- Stands an aerial mast upright on a drone's arm.
- Arm: level aluminium tube, 25 mm outside, which may not be drilled.
- Mast: 10 mm aluminium rod with an M5 stud, 8 mm long, necked to 3.9 mm at its root. It stands on the tube's centre line, with its shoulder 22 mm above the tube's axis.
- The mast is live at radio frequency and must not touch the tube.
- Worst load: a hand or twig brushing the mast's top with 10 N, 132 mm above the shoulder.
- A leg collar on the same tube ends 27.5 mm from the mast's axis.
- Sun and vibration; 60 a year.

The brush puts 10 N x 132 mm = 1.3 N m on the mast's foot. The necked stud alone would see about 227 MPa, close to the yield of ordinary aluminium. So the rod stands in a socket 20 mm deep and 10.4 mm wide, and I fill the 0.2 mm gap round it with epoxy when the mast is screwed in. Left open, the gap would not close: in a firm insert the neck, 1.5 mm long, lets the rod move just 0.05 mm at the socket's mouth under 1.3 N m, so the stud would still see its 227 MPa. With the gap filled, the socket bears at once. Pushed at its mouth by 1.32 N m / 20 mm = 66 N, the ASA gives about 0.025 mm, half as much as the neck would, so the neck keeps a third of the bending, about 76 MPa. The mast then no longer unscrews, and a bent one takes a new foot with it. The stud holds the rod down in a brass M5 insert, 8 mm long; its neck needs a test. The socket is 20 mm outside and sees about 2 MPa.

Plastic keeps the mast insulated, and the stud and the insert both end 1.5 mm above the tube; a longer insert would touch it. ASA stands the sun.

The tube may not be drilled, so the foot is a 36 mm long barrel with a 25.1 mm bore, slit by 1.5 mm on one side and pinched by an M3 screw through two lugs. It ends 9.5 mm short of the leg collar. I print it with the bore upright: the layers then run round the tube and along the socket, so neither pinch nor bending pulls them apart.

The model, in build123d:

```python
"""Mast foot. The collar, with a socket round the mast."""

from build123d import *

M3_CLEAR = 3.4
INSERT_D = 6
TUBE_D = 25
TUBE_R = TUBE_D / 2
COLLAR_L, COLLAR_D, COLLAR_END_D, COLLAR_BORE = 36, 34, 30, 25.1
KEEL_W, KEEL_H = 12, 22
LUG_AT, LUG_L, LUG_H, LUG_SLIT = 21, 12, 10, 1.5  # pinch lugs on the +y side
MAST_FOOT_D, MAST_FOOT_H, MAST_SOCKET = 20, 42, 10.4  # takes most of the bending off the stud, with epoxy in the gap round the mast


def collar_body():
    """A barrel with a keel, slit on one side and pinched by a screw."""
    taper = (COLLAR_D - COLLAR_END_D) * 2
    with BuildPart() as collar:
        with BuildSketch():
            Polygon((-COLLAR_L / 2, 0), (COLLAR_L / 2, 0), (COLLAR_L / 2, COLLAR_END_D / 2), (COLLAR_L / 2 - taper, COLLAR_D / 2),
                    (taper - COLLAR_L / 2, COLLAR_D / 2), (-COLLAR_L / 2, COLLAR_END_D / 2), align=None)
        revolve(axis=Axis.X)
        with BuildSketch(Plane.XZ):  # keel
            Polygon((-COLLAR_L / 2 + 1, TUBE_R), (COLLAR_L / 2 - 1, TUBE_R), (KEEL_W / 2, KEEL_H), (-KEEL_W / 2, KEEL_H), align=None)
        extrude(amount=KEEL_W / 2, both=True)
        with BuildSketch():  # lugs
            Polygon((-COLLAR_L / 2 + 1, TUBE_R), (COLLAR_L / 2 - 1, TUBE_R), (LUG_L / 2 - 2, LUG_AT + 4), (2 - LUG_L / 2, LUG_AT + 4), align=None)
        extrude(amount=LUG_H / 2, both=True)
        Cylinder(COLLAR_BORE / 2, 2 * COLLAR_L, rotation=(0, 90, 0), mode=Mode.SUBTRACT)
        with Locations((0, LUG_AT)):
            Box(2 * COLLAR_L, LUG_AT, LUG_SLIT, mode=Mode.SUBTRACT)
            Hole(M3_CLEAR / 2)
    return collar.part


with BuildPart() as foot:
    add(collar_body())
    with BuildSketch(Plane.XY.offset(MAST_FOOT_H)):
        Circle(MAST_FOOT_D / 2)
    extrude(amount=TUBE_R + 0.5 - MAST_FOOT_H)
    chamfer(foot.edges().group_by(Axis.Z)[-1], 2)
    with Locations((0, 0, MAST_FOOT_H)):
        CounterBoreHole(INSERT_D / 2, MAST_SOCKET / 2, MAST_FOOT_H - KEEL_H, MAST_FOOT_H)

result = foot.part
```
